A hobby brand wants its mark on both long sides of a micro servo.

- The side face is flat over 19.7 × 9.1 mm, between rounded corners and two case seams. The label must not bridge a seam, because the case has to open.
- The brand asks for at least 14 × 8 mm.
- The servo drops into a 12.2 wide cut-out, and its body is 11.6 wide. The labels must not use up that clearance or peel when they slide past the edge.
- Surface: smooth black nylon. Dry use, -10 to +50 °C.
- Two per servo, 600,000 a year, applied by hand.

Thickness matters most, since every label narrows the gap in the cut-out. Self-adhesive PET film of 0.05 mm adds 0.1 mm over both sides and leaves about 0.25 mm of clearance each side. Film is also tougher than paper when it rubs past an edge.

The label is 16 × 8.3 mm. A height of 9 mm would leave only 0.05 mm to each seam, and a steel-rule die holds about ±0.25 mm. A label cut 9.25 mm high bridges a seam however well it is placed. Cut between 8.05 and 8.55 mm, the lower label still gives the brand its 8 mm and leaves at least 0.27 mm to each seam, enough for placing by hand in a simple fixture. Along the body there is nearly 2 mm to the rounded corners at each end, where a stiff film would lift.

A plain rectangle is cut from silver film on a steel-rule die. Blank film would lack the brand's mark, so that is printed on it before cutting. With a blank border of 0.5 mm the mark would be only 7.3 mm high, so its background colour runs 1 mm past the cut line all round, and only the lettering stays at least 0.5 mm inside. The mark then fills the label, and is at least 8.05 mm high. One pattern serves both sides.

The part in CadQuery (millimetres):

```python
"""Label."""

import cadquery as cq

LABEL_L, LABEL_H, LABEL_T = 16.0, 8.3, 0.05  # silver film, printed with the brand's mark before cutting

label = cq.Workplane("XY").box(LABEL_L, LABEL_H, LABEL_T, centered=(True, True, False))

result = label
```
